Please design the abutment for the bolt that tensions a treadmill's slat belt. The bolt pushes the rear shaft's bearing backward along the side plate; the bearing's own screws then hold it.

Datum: the shaft's axis and the outer face of the side plate, which is 8 mm mild steel.

- The bearing's round boss is 68 mm across and stands from 10 to 20 mm off the plate. Below 10 mm lies its wider flange.
- The bearing moves from 2 mm forward to 8 mm back.
- The bolt is a hexagon M8 x 35, level with the axis and parallel to the plate. Its tip bears on the front of the boss, and a lock nut 6.8 mm thick sits on its forward side.
- The plate is free for your part from 40 mm ahead of the axis.
- Push: up to 2.4 kN.

120 a year, one on each side of the machine.

The bolt has to meet the boss between 10 and 20 mm off the plate, so its thread sits at 15 mm. An 8 mm bolt then clears the flange by 1 mm.

The block is cut by laser from 12 mm mild steel, tapped M8 in a jig and welded to the side plate by its straight edge. It is 30 mm wide and stands out 26 mm, with 6 mm corners on the free end.

The thickness does two things. It gives the thread 1.5 diameters, and it resists bending at the weld: 2.4 kN x 15 mm on a section 30 wide and 12 deep is 36 N m / 720 mm³ = 50 MPa. It also leaves room for the bolt. From 40 to 52 mm ahead of the axis, with the nut in front, the head still has 2 mm to spare when the bearing is 8 mm back.

CAD program (build123d, mm):

```python
"""Jack block. Its bolt pushes a rear bearing back.
x runs outward from the side plate's face, y = 0 is level with the shaft's axis, and z runs forward from the block's rear face, 40 mm ahead of that axis."""

import math
from build123d import *

UP = (0, 0, 1)


def at(point, way=UP, x=None):
    """A place at point whose z axis points along way."""
    return Location(Plane(Vector(point), x_dir=x, z_dir=way))


def outline(corners):
    """A sketch through corners (x, y) or (x, y, radius)."""
    points, ends, edges = [Vector(*c[:2]) for c in corners], [], []
    for k, corner in enumerate(corners):
        here, radius = points[k], corner[2] if len(corner) > 2 else 0
        back, on = (points[k - 1] - here).normalized(), (points[(k + 1) % len(points)] - here).normalized()
        half = math.radians(back.get_angle(on)) / 2
        run = radius / math.tan(half)
        crown = here + (back + on).normalized() * (radius / math.sin(half) - radius) if radius else None
        ends.append((here + back * run, crown, here + on * run))
    for (start, crown, end), (following, _, _) in zip(ends, ends[1:] + ends[:1]):
        if crown is not None:
            edges.append(Edge.make_three_point_arc(start, crown, end))
        if (following - end).length > 1e-5:
            edges.append(Edge.make_line(end, following))
    return Face(Wire(edges))


def prism(sketch, start, end, mode=Mode.ADD, plane=Plane.XY):
    extrude(plane.offset(start) * sketch, end - start, dir=plane.z_dir, mode=mode)


def rod(point, way, diameter, length, mode=Mode.ADD):
    with Locations(at(point, way)):
        Cylinder(diameter / 2, length, align=(Align.CENTER, Align.CENTER, Align.MIN), mode=mode)


def hole(point, way, diameter, depth):
    rod(point, way, diameter, depth, Mode.SUBTRACT)


def holes(points, diameter, z0, z1):
    for x, y in points:
        hole((x, y, z0), UP, diameter, z1 - z0)


JACK_T = 12
JACK_OUT = 15

with BuildPart() as jack:
    prism(outline([(0, -15), (JACK_OUT + 11, -15, 6), (JACK_OUT + 11, 15, 6), (0, 15)]), 0, JACK_T)
    holes([(JACK_OUT, 0)], 8, 0, JACK_T)

result = jack.part
```
